This is the body-side half of the folding joint in a cargo drone's nose or tail arm.

Datum: tube axis in the hinge pin's plane; x toward the body, y toward the pin, mm.
- A carbon tube, 50/46, comes from the body and ends at x = 8. Leads run through it. A rubber bush, 42 inside, lines lip and tube from x = 5 to 17 and rounds the rim that the leads bend over; its flange, 49.5 across, lies at x = 3 to 5.
- An 8 mm pin at y = 43 turns in two bushes, 10 outside and 12 long, between fork ears 26 apart. The fold ends at 105°, on the fork's floor at y = 33.
- The fork's half shell fills y < 0 up to x = 42.
- A lock sleeve closes over both: 4° cone, 66 diameter at x = 10, then thread M58 x 2 from x = 50 to 85. An O-ring 58 x 2 drags in its bore between 42 and 50.
- Two brake plates seat at z = ±28, each with an M4 screw at (5, 24.5).

Peak load: 715 N at x = −546. Opened daily, outdoors. 200 a year.

Eye, cone, thread and tube seat must agree closely, so they belong in one piece of 7075-T6: milled first, then turned, threaded and reamed. Hard anodising protects the cone and thread, which are worked daily.

The thinnest rings lie at both ends of the thread, 55 mm outside and 50.2 inside. At the farther one, by x = 87, the load makes 715 N x 0.633 m = 453 N m, or 91 MPa even if sleeve and tube help nothing. The half shell is weaker than these rings. Where it meets the full ring, at x = 42.3, it would bear 715 N x 0.588 m = 420 N m on 2100 mm³ if nothing helped it: 200 MPa at its edges, where 7075-T6 yields at about 500.

The tube is bonded in a 50.2 mm seat, with 0.1 mm of glue all round, and stops on a 3 mm lip. Two M5 set screws at x = 30 clock it and back up the bond.

The eye is 25.8 mm thick, so it has 0.1 mm on each side in the fork. Its heel is shaped to land on the fork's floor at 105°. Up to x = 42.3 only the half toward the pin remains. Two shoulders, 56 mm apart, carry the brake plates.

CAD program (FreeCAD, mm):

```python
"""Centre tongue."""

import math
import FreeCAD as App
import Part
from FreeCAD import Vector

SIDES = (1, -1)
PITCH = {3: 0.5, 4: 0.7, 5: 0.8, 6: 1, 8: 1.25, 16: 1.5}


def sin(degrees):
    return math.sin(math.radians(degrees))


def cos(degrees):
    return math.cos(math.radians(degrees))


def tan(degrees):
    return math.tan(math.radians(degrees))


TUBE_D, TUBE_BORE = 50, 46
BOND = 0.1  # epoxy line round a carbon tube
TUBE_SEAT = TUBE_D + 2 * BOND
BARREL_D = 66
PIN_Y = 43
BUSH_D = 10
EAR_R = 9
EAR_SPAN = 50
EAR_GAP = 26
ROOT_R = 8.5
CONE_FROM, CONE_ANGLE, LOCK_L, END_PLAY = 10, 4, 42, 0.3  # the sleeve wedges both half shells together on this self-locking cone
LOCK_THREAD, LOCK_PITCH, SHOULDER_AT, RELIEF_W, THREAD_TO, TONGUE_L = 58, 2, 48, 4.15, 80, 87  # M58 x 2
LIP_FROM, TUBE_FROM, FOLD_STOP, HEEL_L = 5, 8, 105, 7  # the tube stops on a lip in the tongue
KEY_AT = 30
KEY_ANGLE = 36
GROOVE_FROM = 44
GROOVE_D = 58.1
GROOVE_W = 2.5
BRAKE_WASHER_T = 3
QUADRANT_SCREW = (5, 24.5)
QUADRANT_Z = EAR_SPAN / 2 + BRAKE_WASHER_T
SEAT_TOP = 30.5

DOWN = Vector(0, 0, -1)


def drilled(at, along, d, depth, tapped=False):
    """A hole from `at` along a direction. Tapped holes are drawn at their thread's major diameter."""
    tools = [Part.makeCylinder(d / 2, depth, at, along)]
    if tapped:
        # A blind thread's core is drilled three pitches deeper.
        tools.append(Part.makeCylinder((d - PITCH[d]) / 2, depth + 3 * PITCH[d], at, along))
    return tools


def radial(x, radius, angle):
    """Mouth and direction of a hole toward the x axis."""
    return Vector(x, radius * cos(angle), radius * sin(angle)), Vector(0, -cos(angle), -sin(angle))


def rod(d, start, end):
    """A round feature along the x axis."""
    return Part.makeCylinder(d / 2, end - start, Vector(start, 0, 0), Vector(1, 0, 0))


def slab(xs, ys, zs):
    """A block between three pairs of planes."""
    return Part.makeBox(*(abs(b - a) for a, b in (xs, ys, zs)), Vector(min(xs), min(ys), min(zs)))


def cone_d(x):
    """Diameter of the lock's cone."""
    return BARREL_D - 2 * (x - CONE_FROM) * tan(CONE_ANGLE)


def polygon(points):
    return Part.Face(Part.makePolygon(points + points[:1]))


def turned(profile):
    """Revolves (x, diameter) points about the x axis."""
    section = polygon([Vector(x, d / 2, 0) for x, d in profile])
    return section.revolve(Vector(0, 0, 0), Vector(1, 0, 0), 360)


LUG_T = EAR_GAP - 0.2
RELIEF_D = LOCK_THREAD - 1.5 * LOCK_PITCH


def tongue_pin_hole():
    return drilled(Vector(0, PIN_Y, LUG_T / 2), DOWN, BUSH_D, LUG_T)


def key_holes():
    return [tool for s in SIDES
            for tool in drilled(*radial(KEY_AT, BARREL_D / 2, s * KEY_ANGLE), 5, (BARREL_D - TUBE_BORE) / 2 + 1)]


def knuckle_outline():
    """The tongue's eye. Its heel lands on the floor of the fork at the end of the fold."""
    seat, top = PIN_Y - BARREL_D / 2, PIN_Y + EAR_R + 4
    fold = App.Rotation(Vector(0, 0, 1), -FOLD_STOP)
    heel = [Vector(0, PIN_Y, 0) + fold.multVec(Vector(-reach, -seat, 0)) for reach in (HEEL_L, 0)]
    return polygon([Vector(END_PLAY, 0, 0), Vector(CONE_FROM, 0, 0), Vector(CONE_FROM, PIN_Y + 6, 0), Vector(4, top - 3, 0),
                    heel[0], heel[1], Vector(-6.5, PIN_Y - 5.5, 0), Vector(-3, PIN_Y - EAR_R, 0),
                    Vector(END_PLAY, PIN_Y - EAR_R, 0)])


def tongue_profile():
    """Turned outline as (x, diameter), from the split end: cone, the O-ring's groove, thread relief and thread."""
    land, groove_to, thread_from = cone_d(GROOVE_FROM), GROOVE_FROM + GROOVE_W, SHOULDER_AT + RELIEF_W
    return [(END_PLAY, BARREL_D), (CONE_FROM, BARREL_D), (GROOVE_FROM, land), (GROOVE_FROM, GROOVE_D), (groove_to, GROOVE_D), (groove_to, land),
            (SHOULDER_AT - 0.5, land), (SHOULDER_AT, land - 1), (SHOULDER_AT, RELIEF_D), (thread_from, RELIEF_D),
            (thread_from, LOCK_THREAD), (THREAD_TO - 1.5, LOCK_THREAD), (THREAD_TO, RELIEF_D), (TONGUE_L - 0.5, RELIEF_D), (TONGUE_L, RELIEF_D - 1)]


def tongue_section():
    """The tongue's collar and lug, seen along the tube, with a seat for each quadrant."""
    def at(y, z):
        return Vector(END_PLAY, y, z)

    shell, lug, lug_top, blend = BARREL_D / 2, LUG_T / 2, PIN_Y - EAR_R, 2.5

    # centre of the root's fillet, and where it touches the shell
    root_z = QUADRANT_Z + ROOT_R
    root_y = math.sqrt((shell + ROOT_R) ** 2 - root_z ** 2)
    touch_y, touch_z = (c * shell / (shell + ROOT_R) for c in (root_y, root_z))
    middle = (math.degrees(math.atan2(root_z, root_y)) + 90) / 2

    def flank(s):
        """One side of the section, from the shell to the top of the lug."""
        root_middle = at(root_y - ROOT_R * cos(middle), s * (root_z - ROOT_R * sin(middle)))
        blend_middle = at(SEAT_TOP + blend * (1 - cos(45)), s * (lug + blend * (1 - sin(45))))
        return [
            Part.Arc(at(touch_y, s * touch_z), root_middle, at(root_y, s * QUADRANT_Z)).toShape(),
            Part.LineSegment(at(root_y, s * QUADRANT_Z), at(SEAT_TOP, s * QUADRANT_Z)).toShape(),
            Part.LineSegment(at(SEAT_TOP, s * QUADRANT_Z), at(SEAT_TOP, s * (lug + blend))).toShape(),
            Part.Arc(at(SEAT_TOP, s * (lug + blend)), blend_middle, at(SEAT_TOP + blend, s * lug)).toShape(),
            Part.LineSegment(at(SEAT_TOP + blend, s * lug), at(lug_top, s * lug)).toShape(),
        ]

    back = Part.Arc(at(touch_y, touch_z), at(-shell, 0), at(touch_y, -touch_z)).toShape()
    end = Part.LineSegment(at(lug_top, -lug), at(lug_top, lug)).toShape()
    return Part.Face(Part.Wire([back, *flank(-1), end, *reversed(flank(1))]))


def quadrant_threads():
    return [tool for s in SIDES
            for tool in drilled(Vector(*QUADRANT_SCREW, s * QUADRANT_Z), Vector(0, 0, -s), 4, 9.5, tapped=True)]


knuckle = knuckle_outline().translated(Vector(0, 0, -LUG_T / 2)).extrude(Vector(0, 0, LUG_T))
collar = tongue_section().extrude(Vector(CONE_FROM - END_PLAY, 0, 0))
barrel = turned([(END_PLAY, 0), *tongue_profile(), (TONGUE_L, 0)])
tongue = barrel.fuse(collar).fuse(knuckle).removeSplitter()

tongue = tongue.cut(rod(TUBE_BORE, END_PLAY, TONGUE_L))
tongue = tongue.cut(rod(TUBE_SEAT, END_PLAY, LIP_FROM))
tongue = tongue.cut(rod(TUBE_SEAT, TUBE_FROM, TONGUE_L))

mouth = [e for e in tongue.Edges
         if e.BoundBox.XMin > TONGUE_L - 0.01 and e.BoundBox.YMax < TUBE_SEAT / 2 + 0.1]
tongue = tongue.makeChamfer(0.5, mouth)

tongue = tongue.cut(slab((0, LOCK_L + END_PLAY), (-BARREL_D, 0), (-BARREL_D, BARREL_D)))
for tool in tongue_pin_hole() + key_holes() + quadrant_threads():
    tongue = tongue.cut(tool)

result = tongue.removeSplitter()
Part.show(result)
```
